A turntable stands on a cantilevered box that moves up and down. This part is the box's lower flange.

Origin on the turntable's axis, y toward the root:
- Nose: a plate at y = -73, where the flange is 108 wide. Screws M5 at x = ±20.
- Root: a plate at y = 879 with a groove 13 high and 3 deep. Screws M6 at x = ±22 and ±66.
- Sides: 6 mm webs lie on its edges, which splay 2.3° each. Nine M5 screws a side, the first 14 from the nose, then every 115.
- The turntable is bolted to the upper flange by four M8 cap screws at x, y = ±38, driven from below through this part.
- Keep 50 free on the axis.

Load: 844 N on the axis, with flanges 108 apart between centres. It rides on the lift, so weight counts. 15 a year.

Under the load the lower flange is in compression: 844 x 0.879 / 0.108 = 6.9 kN at the root. I use 12 mm 6061 plate, which enters the 13 groove and is thick enough for M5 and M6 threads in its edges.

The webs seat on those edges, so they must be straight and square. The outline is therefore routed, and the edge threads follow in a jig. The plate runs 3 past the root's face to the bottom of the groove.

Three windows, each 160 long and 50, 70 and 90 wide, save about 1 kg. They widen with the flange. The highest stress beside them is about 6 MPa, at the root end of the last. Their corners are rounded to 20.

Four 16 mm holes at ±38 pass the 13 mm heads of the M8 screws and the driver. A 50 hole keeps the axis open.

The part in CadQuery (millimetres):

```python
"""Boom bottom."""

from math import cos, radians, sin
import cadquery as cq

SIDES = (-1, 1)
PITCH = {2: 0.4, 2.5: 0.45, 3: 0.5, 4: 0.7, 5: 0.8, 6: 1, 8: 1.25, 12: 1.75, 20: 2.5}  # ISO metric coarse


def spaced(count, pitch):
    """Even places about zero."""
    return [(k - (count - 1) / 2) * pitch for k in range(count)]


DEPTH = 1800
BLOCK_HIGH = 28
Z_RAIL_SEAT = 26
Z_CARRIAGE = (260, 200, 22)
Z_CARRIAGE_Z = Z_RAIL_SEAT + BLOCK_HIGH
C_Y = 825
BOOM_HIGH = 120
BOOM_NOSE = -73
BOOM_NOSE_WIDE = 108
BOOM_SPLAY = 2.3
BOOM_PLATE = 12
ROOT_THICK = 20
ROOT_Y = DEPTH - Z_CARRIAGE_Z - Z_CARRIAGE[2] - ROOT_THICK - C_Y
BOOM_LONG = ROOT_Y - BOOM_NOSE
BOOM_SCREWS = [14 + 115 * k for k in range(9)]
ROOT_GROOVE = (13, 3)
CHORD_SCREWS = spaced(4, 44)
BOOM_WINDOWS = [(290, 50), (500, 70), (710, 90)]  # place and width
NOSE_SCREWS = [(a * i, b * j) for a, b in ((20, 54), (54, 20)) for i in SIDES for j in SIDES]
C_BORE = 50
PEDESTAL_BOLTS = 38


def drill(body, plane, points, d, depth):
    """Holes that go in along the normal of the plane."""
    return body.cut(cq.Workplane(plane).pushPoints(points).circle(d / 2).extrude(depth))


def tap(body, plane, points, size, depth):
    """Blind threads, drilled three pitches deeper."""
    body = drill(body, plane, points, size, depth)
    return drill(body, plane, points, round(size - PITCH[size], 1), depth + 3 * PITCH[size])


def boom_edge(along):
    """The point (x, y) so far along the right edge of the flange, from the nose."""
    return BOOM_NOSE_WIDE / 2 + along * sin(radians(BOOM_SPLAY)), BOOM_NOSE + along * cos(radians(BOOM_SPLAY))


def boom_side(side):
    """The plane of a splayed edge: x along it from the nose, normal inward."""
    x, y = boom_edge(0)
    c, s = cos(radians(BOOM_SPLAY)), sin(radians(BOOM_SPLAY))
    return cq.Plane(origin=(side * x, y, BOOM_PLATE / 2), xDir=(side * s, c, 0), normal=(-side * c, s, 0))


BOOM_EDGE_LONG = BOOM_LONG / cos(radians(BOOM_SPLAY))

nose_x, nose_y = boom_edge(0)
root_x, root_y = boom_edge(BOOM_EDGE_LONG + ROOT_GROOVE[1] / cos(radians(BOOM_SPLAY)))

plate = (
    cq.Workplane("XY")
    .polyline([(nose_x, nose_y), (root_x, root_y), (-root_x, root_y), (-nose_x, nose_y)])
    .close()
    .extrude(BOOM_PLATE)
)

root = cq.Plane(origin=(0, ROOT_Y + ROOT_GROOVE[1], BOOM_PLATE / 2), xDir=(1, 0, 0), normal=(0, -1, 0))
plate = tap(plate, root, [(x, 0) for x in CHORD_SCREWS], 6, 17)

for y, wide in BOOM_WINDOWS:
    window = (
        cq.Workplane("XY")
        .box(wide, 160, BOOM_PLATE, centered=(True, True, False))
        .edges("|Z")
        .fillet(20)
        .translate((0, y, 0))
    )
    plate = plate.cut(window)

plate = drill(plate, cq.Plane.XY(), [(0, 0)], C_BORE, BOOM_PLATE)
pedestal = [(i * PEDESTAL_BOLTS, j * PEDESTAL_BOLTS) for i in SIDES for j in SIDES]
plate = drill(plate, cq.Plane.XY(), pedestal, 16, BOOM_PLATE)  # the lower holes pass screw and driver

nose = cq.Plane(origin=(0, BOOM_NOSE, BOOM_PLATE / 2), xDir=(1, 0, 0), normal=(0, 1, 0))
plate = tap(plate, nose, [(x, 0) for x, z in NOSE_SCREWS if z > BOOM_HIGH / 4], 5, 11)

for s in SIDES:
    plate = tap(plate, boom_side(s), [(a, 0) for a in BOOM_SCREWS], 5, 12)

result = plate
```
